Forty times a year, a flat motor of 43 mm diameter has to be fixed beside a large belt pulley so that the belt can be tightened to 25 N in each span. Taking the motor's mounting face as zero and its shaft as origin, with the pulley toward -x, the motor has a 13 mm spigot and three M3 threads on a 22 mm circle at 0°, 120° and 240°; it hangs in a 45.5 mm opening, in a face level with its own, with M3 threads at (±12, ±23.5). For every second motor these threads lie 25 mm deeper, below a pedestal with plain 3.4 mm holes. The belt runs 4.5 to 10.5 mm above that face round a pinion that starts at 3.5. Over its back it measures 16.9 mm across at the pinion and 39.8 mm at the pulley, whose centre lies 58.9 mm away. A bearing plate and brake must be held at 16 mm by three M3 screws, evenly spaced on a 38 mm circle; centre distance needs ±0.7 mm of adjustment.

The plate, 40 × 54.4 mm, reaches across the 45.5 mm opening with its long side and lies on the face at both ends. Its four slots allow 0.75 mm either way. After tensioning, the screws clamp it by friction against the belt's 50 N.

The belt runs over the motor screws, only 1.5 mm above the plate, so there is no room for raised heads. They are countersunk, and 3 mm of plate takes the countersinks and leaves 0.5 mm to the pinion.

Three posts, 6.5 mm across, rise to 16 mm for the bearing plate and brake. One stands on the side away from the pulley, and the other two stand outside the belt, 2.6 mm clear of it.

Plate and posts are milled as one piece from 6061, so the posts' ends are true to the motor's face, and no loose spacers are needed.

The part in OpenSCAD (millimetres):

```openscad
// Motor bracket.

$fn = 96;

PITCH = 0.5;      // M3
CLEAR = 3.4;
SUNK_HEAD = 6.72; // ISO 10642: head
TAP = 3;
TAP_DEPTH = 7.3;
FIT = 0.02;
eps = 0.01;

function polar(r, angle) = [r * cos(angle), r * sin(angle)];
function ring(d, count, start = 0) =
    [for (k = [0 : count - 1]) polar(d / 2, start + k * 360 / count)];

MOTOR_PILOT_R = 6.5;
MOTOR_SCREWS = ring(22, 3);
BRAKE_SCREWS = ring(38, 3);
BRACKET_X = [-17, 23];
BRACKET_W = 54.4;
BRACKET_T = 3;
BRACKET_SLOT = 1.5;
BRAKE_POST_R = 3.25;
BRACKET_SCREWS = [for (x = [-12, 12], y = [-23.5, 23.5]) [x, y]];
OUTBOARD_Z = 16;
CORNER_R = 2;

module at(points, z = 0) {
    for (p = points) translate([p[0], p[1], z]) children();
}

module slot(separation, d) {
    hull()
        for (x = [-separation / 2, separation / 2])
            translate([x, 0]) circle(d = d);
}

// Holes go down from their mouths at z = 0.
module countersunk(depth) {
    r = CLEAR / 2;
    mouth = SUNK_HEAD / 2;
    rotate_extrude()
        polygon([
            [0, eps], [mouth + eps, eps], [r, r - mouth],
            [r, -depth - eps], [0, -depth - eps]
        ]);
}

module tapped(depth) {
    r = TAP / 2;
    core = (TAP - PITCH) / 2;
    drilled = depth + 2 * PITCH;
    rotate_extrude()
        polygon([
            [0, eps], [r, eps], [r, -depth], [core, -depth],
            [core, -drilled], [0, -drilled - 0.6 * core]
        ]);
}

module plate() {
    linear_extrude(BRACKET_T)
        difference() {
            translate([BRACKET_X[0], -BRACKET_W / 2])
                offset(r = CORNER_R) offset(delta = -CORNER_R)
                    square([BRACKET_X[1] - BRACKET_X[0], BRACKET_W]);
            circle(MOTOR_PILOT_R + FIT);
            at(BRACKET_SCREWS) slot(BRACKET_SLOT, CLEAR);
        }
}

difference() {
    union() {
        plate();
        at(BRAKE_SCREWS, BRACKET_T - eps)
            cylinder(r = BRAKE_POST_R, h = OUTBOARD_Z - BRACKET_T + eps);
    }
    at(MOTOR_SCREWS, BRACKET_T) countersunk(BRACKET_T);
    at(BRAKE_SCREWS, OUTBOARD_Z) tapped(TAP_DEPTH);
}
```
